One gearmotor in the middle pulls a cabin door by two toothed belts, one at each side. The part wanted is the shaft between them. A robot has two, so 6,000 a year.

Take the robot's centre plane as x 0. Ball bearings with a 6 mm bore sit in the side frames, x 171.6 to 174.6 on both sides. A retaining compound that can be drawn apart holds their inner rings on the shaft. The belt pulleys, also 6 mm in bore, have their M3 set screws at x ±159. The motor's hollow shaft, 6 mm in bore as well, has one at x −16. All three screws point the same way. The shaft is pushed through the motor from one side.

It runs at 150 rpm with 0.19 N m. When somebody leans on the shut door, the motor locks and the shaft holds 1.2 N m. Both belts have to stay in step within 0.2 mm. The belts' pitch radius is 6.4 mm. It works next to a food cabin.

All three bores are 6 mm, so I start from ground bar and leave the diameter alone: 5.97 mm, which slides through the motor without reaming. Stainless 304 needs no plating that would change this fit.

The length is 352 mm. Each end stands 1.4 mm out of its bearing and has a 0.5 mm chamfer to lead it in. Only three flats are milled, at x −159, −16 and 159, all on one side. They are 8 mm long and about 0.5 mm deep. They stop the set screws from slipping, and keep their burrs below the round surface so that the shaft can be drawn out again.

If one belt had to hold the full 1.2 N m, the torsion would be about 29 MPa, and some 40 MPa at a flat. The twist over the longer side, 175 mm, would be 1,200 × 175 / (75,000 × 125) = 0.022 rad, or 0.14 mm at the belt.

CAD program (build123d, mm):

```python
"""Door shaft."""

from build123d import *

STANDING = (Align.CENTER, Align.CENTER, Align.MIN)
SHAFT_D = 6
PULLEY_SCREW_X = 159
SLEEVE_SCREW_X = -16
SHAFT_FIT, SHAFT_L, FLAT_DEEP, FLAT_L = SHAFT_D - 0.03, 352, 0.5, 8
SHAFT_FLATS = (-PULLEY_SCREW_X, SLEEVE_SCREW_X, PULLEY_SCREW_X)

with BuildPart() as shaft:
    Cylinder(SHAFT_FIT / 2, SHAFT_L, rotation=(0, 90, 0))
    chamfer(shaft.edges().filter_by(GeomType.CIRCLE), 0.5)
    with Locations(*((x, 0, SHAFT_D / 2 - FLAT_DEEP) for x in SHAFT_FLATS)):
        Box(FLAT_L, SHAFT_D, 2, align=STANDING, mode=Mode.SUBTRACT)

result = shaft.part
```
